This piece joins a burette's glass cylinder to its dosing tube, and passes a spring's force to the glass. It touches every reagent, acids and solvents included.

Datum: the flat top of the glass neck, heights upward.
- Neck: 8 mm outside, 2 mm bore, straight for 8.5 mm below the datum.
- Shield above: ceiling at 8.8, outer face at 11, with a 10.4 mm hole. Below the ceiling is a pocket 6 mm high, which narrows upward from 16.6 to 16.4 mm across.
- Wave spring: 16 mm outside, 12 inside, 9 mm high when free, 90 N at 6 mm height. It pushes down from the ceiling.
- Tube fitting: M6 nipple from above, 8.5 mm deep, sealing on a flat flare. Its hexagon must be reachable above the shield.

Pressure can reach 11 bar if the tip blocks, and lifts the glass over the cylinder's whole bore of 19.07 mm. The glass may then rise, but by no more than 1 mm. Room temperature, 2,000 a year.

Acids and solvents leave few choices. PTFE stands them all, and is soft enough to seal on plain glass without a ring. It is turned from bar, the tube port first and then the glass seat.

A 7.9 mm bore, 6 mm deep, presses over the 8 mm neck, and its floor seals on the neck's end. At 11 bar the liquid pushes with 1.1 × 50 mm² = 55 N, less than the spring's 90, so the joint stays closed.

The lower body is 16 mm across. Its shoulder lies 2.8 mm above the datum, which sets the spring to 6 mm. An 11.8 mm step centres the spring and ends 0.8 mm below the ceiling. If the glass rises, this step stops it there. At 11 bar the liquid lifts glass and nipple with 1.1 × 286 mm² = 314 N; the spring, by then at 5.2 mm, takes 114 N of it and the step 200. The step's edge is left sharp, so a ring from 10.4 to 11.8 mm bears on the ceiling, 24 mm²: that makes 8 MPa, and PTFE yields at about 10. Broken by 0.2 mm like the outside edges of body and neck, it would leave a ring to 11.4 mm, only 17 mm², at 12 MPa.

A 10 mm neck passes the shield's hole and stands 7 mm proud, so a spanner reaches the fitting. It holds the M6 thread with a flat seat at 8.5 mm. A 2 mm bore joins both ends without a wider pocket.

CAD program (FreeCAD, mm):

```python
"""Cylinder nipple, from its lower end at z = 0; the top of the glass neck, the brief's datum, is at z = 6.

GLASS_NECK_Z and SHIELD_BOSS_TOP are heights above the bench.
"""

import FreeCAD as App
import Part
from FreeCAD import Vector

EDGE = 0.2  # broken edge
PORT_D = 2
NIPPLE_THREAD = 6
NIPPLE_DEEP = 8.5
GLASS_NECK_D = 8
GLASS_NECK_Z = 330
SHIELD_BOSS_TOP = 341
SHIELD_WALL = 2.2
CYLINDER_NIPPLE_Z, CYLINDER_NIPPLE_L = GLASS_NECK_Z - 6, 24
WAVE_SPRING = (12, 16, 6)
NIPPLE_LIFT = 0.8


def half_section(points):
    """A round piece's section from its diameters and heights."""
    corners = [Vector(d / 2, 0, z) for d, z in points]
    return Part.Face(Part.makePolygon(corners + corners[:1]))


def cylinder(d, z0, z1):
    return Part.makeCylinder(d / 2, z1 - z0, Vector(0, 0, z0))


NIPPLE_CEILING = SHIELD_BOSS_TOP - SHIELD_WALL - CYLINDER_NIPPLE_Z
NIPPLE_SHOULDER = NIPPLE_CEILING - WAVE_SPRING[2]
CYLINDER_NIPPLE = [
    (0, 0),
    (WAVE_SPRING[1] - 2 * EDGE, 0),
    (WAVE_SPRING[1], EDGE),
    (WAVE_SPRING[1], NIPPLE_SHOULDER - EDGE),
    (WAVE_SPRING[1] - 2 * EDGE, NIPPLE_SHOULDER),
    (10, NIPPLE_SHOULDER),
    (10, CYLINDER_NIPPLE_L - EDGE),
    (10 - 2 * EDGE, CYLINDER_NIPPLE_L),
    (0, CYLINDER_NIPPLE_L),
]


def nipple_port(top):
    """M6 with a flat seat for the tube's flare."""
    return [
        cylinder(NIPPLE_THREAD, top - NIPPLE_DEEP + 1.5, top),
        cylinder(NIPPLE_THREAD - 1, top - NIPPLE_DEEP, top),
        cylinder(PORT_D, 0, top),
    ]


nipple = half_section(CYLINDER_NIPPLE).revolve(Vector(0, 0, 0), Vector(0, 0, 1), 360)
step = cylinder(WAVE_SPRING[0] - 0.2, NIPPLE_SHOULDER, NIPPLE_CEILING - NIPPLE_LIFT)  # the step that stops the glass; its edge stays sharp, for full bearing on the ceiling
nipple = nipple.fuse(step).removeSplitter()
nipple = nipple.cut(cylinder(GLASS_NECK_D - 0.1, 0, GLASS_NECK_Z - CYLINDER_NIPPLE_Z))
for hole in nipple_port(CYLINDER_NIPPLE_L):
    nipple = nipple.cut(hole)

result = nipple.removeSplitter()
Part.show(result)
```
